- Holds the wrist motor of a robot on its forearm, and lets the toothed belt be tightened.
- Datum: the motor's axis; forward is toward the driven pulley.
- Motor: hangs behind the mounting pad on a 50 mm pilot, 3 mm high, with four 4.5 mm flange holes on a 70 mm circle, at 45°.
- Pad: flat, with a 68 × 66 mm window for the motor, and four M5 threads 42 mm ahead and behind, 10 mm to either side.
- Adjustment: 2 mm each way along the belt. A screw pushes backward from in front, on the centreline.
- Belt: pulls forward with up to about 300 N, 24 mm above the pad.
- Two cover posts, 14 mm across, stand 56 mm behind and 23 to either side.
- The cover's rubber gasket, 1 mm thick, lies on the pad round the plate. Its opening ends 53 mm behind. Its rear corners have a radius of 10 mm about points 43 mm behind and 10 to either side, then 8 mm about points 24 mm behind and 25 to either side, with straight edges between.
- 300 a year, in a dry, closed space.

The motor fits inside the window, so a plate has to bridge it and carry the motor from above. It is milled from 6061-T6 flat bar, 6 mm thick.

A 50 mm bore takes the pilot. The four M4 threads go through the full 6 mm, since the motor's screws come from its own side.

Over each M5 thread lies a slot 5.5 mm wide with 4 mm of travel, which gives the 2 mm each way. The plate reaches 57 mm forward and 50 back, so it rests on the pad at both ends of the 68 mm window. Across, it is 62 mm wide, which leaves 6 mm beside the bore.

The front edge is straight, for the tension screw to push on. The rear corners are cut back, because square ones would hit the cover posts. With the plate pushed fully back, 3 mm of gap is left there.

The gasket sets the radius of the two rearmost corners, 7 mm. With 9 mm about the same centres the plate would stand at 54 mm when fully back, and run 1 mm into the gasket. With 7 mm it stands at 52, which leaves 1 mm to the gasket straight behind and 0.6 mm at the slanting edges, and there are 3 mm of metal behind the slots.

The part in build123d (millimetres):

```python
"""Motor slide."""

import math
from typing import NamedTuple
from build123d import *

LEAD_IN = 0.5
COARSE = {3: 0.5, 4: 0.7, 5: 0.8, 6: 1, 8: 1.25, 10: 1.5, 12: 1.75, 16: 2, 20: 2.5}
CLEAR = {3: 3.4, 4: 4.5, 5: 5.5, 6: 6.6, 8: 9, 10: 11, 12: 13.5, 16: 18}


def ring(d, n, start=0.0, centre=(0, 0)):
    return [(centre[0] + d / 2 * math.cos(a), centre[1] + d / 2 * math.sin(a)) for a in (math.radians(start + 360 * k / n) for k in range(n))]


def grid(xs, ys):
    return [(x, y) for x in xs for y in ys]


def both(v, about=0):
    return about - v, about + v


def up(z, x=0, y=0):
    return Plane((x, y, z), (1, 0, 0), (0, 0, 1))


CENTRE = [(0, 0)]


class Motor(NamedTuple):
    frame: float
    corner: float
    flange: float
    pilot: float
    pilot_high: float
    pcd: float
    screw: int
    shaft: int
    shaft_long: float
    shaft_tap: int
    stator: float
    brake: float
    encoder: float
    rotor: float
    plug: float

    @property
    def holes(self):
        return ring(self.pcd, 4, 45)

    @property
    def length(self):
        return self.stator + self.brake + self.encoder

    @property
    def built_in(self):
        """It lies inside a link, with its plugs at the back and no O-ring."""
        return self.frame < 100


SMALL = Motor(60, 80, 6, 50, 3, 70, 4, 14, 30, 5, 68, 33, 24, 34, 10)
PLATE5_THICK = 6
PLATE5_SLOTS = grid(both(42), both(10))
PLATE5_TRAVEL = 4
PLATE5 = [(49, 23, 8), (-24, 23, 8), (-43, 10, 7), (-43, -10, 7), (-24, -23, 8), (49, -23, 8)]  # fully back, its rear end stays 1 clear of the cover's gasket


def tangents(circles):
    """A taut band round circles (x, y, r), anticlockwise; a negative r is hollow. For each: where it runs on, its middle, where it runs off."""
    ways = []
    for (x0, y0, r0), (x1, y1, r1) in zip(circles, [*circles[1:], circles[0]]):
        ways.append(math.atan2(y1 - y0, x1 - x0) + math.asin((r0 - r1) / math.hypot(x1 - x0, y1 - y0)))
    arcs = []
    for k, (x, y, r) in enumerate(circles):
        turn = (ways[k] - ways[k - 1]) % math.tau - (math.tau if r < 0 else 0)
        arcs.append([(x + r * math.sin(a), y - r * math.cos(a)) for a in (ways[k - 1], ways[k - 1] + turn / 2, ways[k])])
    return arcs


def band(circles, z=0.0):
    if len(circles) == 1:
        return Wire.make_circle(circles[0][2], up(z, *circles[0][:2]))
    arcs, edges = [[Vector(*p, z) for p in arc] for arc in tangents(circles)], []
    for arc, following in zip(arcs, [*arcs[1:], arcs[0]]):
        edges += [Edge.make_three_point_arc(*arc), Edge.make_line(arc[2], following[0])]
    return Wire(edges)


def prism(circles, z0, z1):
    return Solid.extrude(Face(band(circles, z0)), (0, 0, z1 - z0))


def rod(d, z0, z1, at=(0, 0)):
    return Solid.make_cylinder(d / 2, abs(z1 - z0), up(min(z0, z1), *at))


def turned(profile):
    """A body of revolution about Z through corners (diameter, z); a third number rounds the corner."""
    face = Face(Wire.make_polygon([(p[0] / 2, 0, p[1]) for p in profile]))
    for d, z, r in (p for p in profile if len(p) == 3):
        face = face.fillet_2d(r, [face.vertices().sort_by_distance((d / 2, 0, z))[0]])
    return Solid.revolve(face, 360, Axis.Z)


class Cut(NamedTuple):
    """A feature that is cut into a face. The plane looks out of the metal; over is the metal that may stand above it."""
    name: str
    kind: str
    plane: Plane
    points: list
    size: float | list
    depth: float
    over: float = 0
    through: bool = False
    pitch: float = 0
    lead: tuple = (LEAD_IN, 45)


def pocket(name, plane, outline, depth, over=0):
    return Cut(name, "pocket", plane, CENTRE, outline, depth, over)


def seat(name, plane, d, depth, points=CENTRE, through=False):
    """An H7 bore with a lead-in."""
    return Cut(name, "seat", plane, points, d, depth, 0, through)


def tapped(name, plane, points, size, depth, through=False, over=0, pitch=None):
    return Cut(name, "tap", plane, points, size, depth, over, through, pitch or COARSE[size])


def drill_depth(cut):
    """How deep the full diameter of the drill goes."""
    if cut.through:
        return cut.depth
    return cut.depth + (2.5 * cut.pitch if cut.kind == "tap" else 1.5)


def cutter(cut):
    d, top = cut.size, cut.over
    if cut.kind in ("face", "pocket"):
        return prism(d, -cut.depth, top)
    if cut.kind == "seat":
        wide, angle = cut.lead
        return turned([(0, -cut.depth), (d, -cut.depth), (d, -wide / math.tan(math.radians(angle))), (d + 2 * wide, 0), (0, 0)])
    if cut.kind in ("tap", "ream") and not cut.through:
        core, deep = d - (cut.pitch if cut.kind == "tap" else 0.2), drill_depth(cut)
        return turned([(0, -deep - core / 2 / math.tan(math.radians(70))), (core, -deep), (core, -cut.depth), (d, -cut.depth), (d, top), (0, top)])
    return rod(d, -cut.depth, top)


def machine(cuts):
    """Cuts the features into the part that is being built."""
    for large in (True, False):
        tools = [cut.plane.location * Pos(*p) * cutter(cut) for cut in cuts if (cut.kind in ("face", "pocket", "bore", "seat")) == large for p in cut.points]
        if tools:
            add(tools, mode=Mode.SUBTRACT)


PLATE5_CUTS = [
    seat("motor 5 pilot", up(PLATE5_THICK), SMALL.pilot, PLATE5_THICK, through=True),
    tapped("motor 5", up(PLATE5_THICK), SMALL.holes, 4, PLATE5_THICK, True),
    *[pocket("slot", up(PLATE5_THICK), [(x + dx, y, CLEAR[5] / 2) for dx in both(PLATE5_TRAVEL / 2)], PLATE5_THICK) for x, y in PLATE5_SLOTS],
]
outline = PLATE5
thick = PLATE5_THICK
cuts = PLATE5_CUTS

with BuildPart() as piece:
    with BuildSketch():
        add(Face(band(outline)))
    extrude(amount=thick)
    machine(cuts)

result = piece.part
```
